Design the moving part of a single-acting hydraulic ram that raises a pallet truck's forks by 125 mm; weight alone brings them down.

Measured up from the floor of the barrel:
- Barrel bore Ø45. The lowest 14 mm is relieved to Ø46 for a weld, tapering back to Ø45 by 16 mm; the seal must never enter it.
- The gland's inner end is at 166 mm; its bore guides a Ø35 rod and carries a wiper.
- With the ram extended, a Ø16 cross pin sits at 360.5 mm, between two plates 38 mm apart.
- The floor itself has a Ø6 oil hole, 18 mm off the barrel's axis, which must stay open.

Other needs:
- Polyurethane piston seal 45 × 37 × 6.6, and guide tape 5.6 × 2.5.
- 15.9 kN push at relief pressure.
- A solid end stop when lowered.
- The exposed rod meets workshop dust and is wiped on every stroke.
- 300 pieces a year.

Piston and rod are one piece of C45, turned from bar, so no joint has to hold pressure or work loose. The rod is ground to Ø34.97 and hard chromed, 15 µm thick, which brings it to Ø35, for the wiper and the dust.

A Ø24 boss 16 mm long stands under the piston. It lands on the barrel's floor as the end stop, and holds the whole piston above the weld relief. Extended, the 24 mm piston ends at 165 mm, 1 mm short of the gland.

The piston is Ø44.5, so the guide tape touches the bore and the steel does not. The seal's groove is Ø37 and 7 mm wide and lies on the pressure side; the tape's is Ø40 and 5.8 mm wide.

The cross hole is reamed Ø16. At 15.9 kN the pin bears with 15,900/(16 × 35) = 28 MPa. The rod runs 20 mm past the pin's centre, and a centre hole in its end supports it for turning and grinding.

CAD program (CadQuery, mm):

```python
"""Piston rod.

z = 0 is the piston's underside, 141 mm above the barrel's floor when the ram is extended.
RAM_FOOT_Z, RAM_TOP_Z, BARREL_Z and PISTON_Z are heights above the ground.
"""

from math import radians, tan
import cadquery as cq

STROKE = 125
PIN_D = 16
RAM_FOOT_Z = 250
RAM_TOP_Z = 630
RAM_D = 35
BARREL_D = 60
BARREL_BORE = 45
FOOT_SIZE, FOOT_SEAT = (65, 88, 45), 3
BARREL_Z = RAM_FOOT_Z + FOOT_SIZE[2] / 2 - FOOT_SEAT
PISTON_STOP = (24, 16)
PISTON_D, PISTON_L, PISTON_Z = BARREL_BORE - 0.5, 24, BARREL_Z + STROKE + PISTON_STOP[1]
SEAL_GROOVE = (37, 4, 11)
BAND_GROOVE = (40, 13, 18.8)

PISTON_ROD_L, CENTRE_HOLE = RAM_TOP_Z + 20 - PISTON_Z, 4
PISTON_BOSS = [(PISTON_STOP[0] / 2, -PISTON_STOP[1]), (PISTON_STOP[0] / 2, 0), (PISTON_D / 2 - 1, 0), (PISTON_D / 2, 1)]
PISTON_PROFILE = [*PISTON_BOSS, (PISTON_D / 2, PISTON_L), (RAM_D / 2, PISTON_L), (RAM_D / 2, PISTON_ROD_L - 4), (RAM_D / 2 - 1.5, PISTON_ROD_L)]

part = (
    cq.Workplane("XZ")
    .polyline([(0, -PISTON_STOP[1]), *PISTON_PROFILE, (CENTRE_HOLE * tan(radians(30)), PISTON_ROD_L), (0, PISTON_ROD_L - CENTRE_HOLE)])
    .close()
    .revolve(360, (0, 0, 0), (0, 1, 0))
)

for root, z0, z1 in (SEAL_GROOVE, BAND_GROOVE):
    part = part.cut(cq.Workplane("XY", origin=(0, 0, z0)).circle(BARREL_D / 2).circle(root / 2).extrude(z1 - z0))

pin_hole = cq.Workplane("XZ", origin=(0, 0, RAM_TOP_Z - PISTON_Z)).circle(PIN_D / 2).extrude(RAM_D, both=True)

result = part.cut(pin_hole)
```
